- Floor of the battery bay under a delivery vehicle. It keeps stones and spray out and lets water drain.
- Datum: centre of the bay, x to the left, y rearward.
- It rests on two lengthwise tubes 40 mm wide at x = ±102, and on side tubes with inner edges at x = ±410. All tops are level.
- Cross tubes stand above that level, with faces at y = ±445.
- Two steel angles, 50 mm wide, lie across it from y = ±310 to ±360. They carry a 72 kg battery: 2.1 kN in a 3 g jolt.
- M8 screws at x = -315, y = ±335 come 3 mm through the angles' undersides.
- A bracket 26 mm wide sits on the left side tube at y = 95 and reaches in to about x = 400.
- The tubes and angles are steel and form one permanent frame.
- 200 a year.

The angles span from side tube to side tube, so the battery's weight passes through the floor only as pressure where they cross the tubes. The floor itself has to stop stones and water. A flat sheet of 1.52 mm S355 does that, and it welds to the frame and is coated with it.

It measures 840 x 886 mm. That laps each side tube by 10 mm for welding and leaves 2 mm to each cross tube, so the sheet drops in from above.

Nine 12 mm holes, in three rows of three, drain the bay. Two more at x = -315, y = ±335 clear the tips of the battery screws.

A notch 50 mm wide in the left edge, centred on y = 95, lets the bracket lie directly on its tube. It ends at x = 390, 20 mm past the tube's inner edge, and the bracket covers the first 10 mm. That leaves gaps of 10 mm beyond the bracket and 12 mm on each side of it, no wider than the drains. A notch that ran in to x = 365 would leave a hole of about 35 x 50 mm, and let stones and spray into the bay. All of this is one laser-cut outline with no folds.

The model, in OpenSCAD:

```openscad
// Battery tray.

$fn = 96;

GAUGE_16 = 1.52;
WHEELBASE = 1690;
MID_Y = WHEELBASE / 2;
SILL_X = 430;
BAY_HALF = 443;
BATTERY_EARS = [[-315, -335], [-315, 335]];
SKIRT_SCREW_Y = 940;
eps = 0.01;

module oblong(u0, u1, v0, v1, radius) {
    offset(r = radius) offset(delta = -radius)
        translate([u0, v0]) square([u1 - u0, v1 - v0]);
}

module block(x0, x1, y0, y1, z0, z1, radius) {
    translate([0, 0, z0])
        linear_extrude(z1 - z0) oblong(x0, x1, y0, y1, radius);
}

// Through holes along z.
module pierce(d, spots) {
    for (p = spots)
        translate([p[0], p[1], -eps]) cylinder(d = d, h = GAUGE_16 + 2 * eps);
}

difference() {
    block(10 - SILL_X, SILL_X - 10, -BAY_HALF, BAY_HALF, 0, GAUGE_16, 6);
    block(SILL_X - 40, SILL_X + 20, SKIRT_SCREW_Y - MID_Y - 25, SKIRT_SCREW_Y - MID_Y + 25, -eps, GAUGE_16 + eps, 6);  // ends 10 beyond the bracket
    pierce(12, [for (x = [-260, 0, 260], y = [-400, 0, 400]) [x, y]]);  // drains
    pierce(12, BATTERY_EARS);
}
```
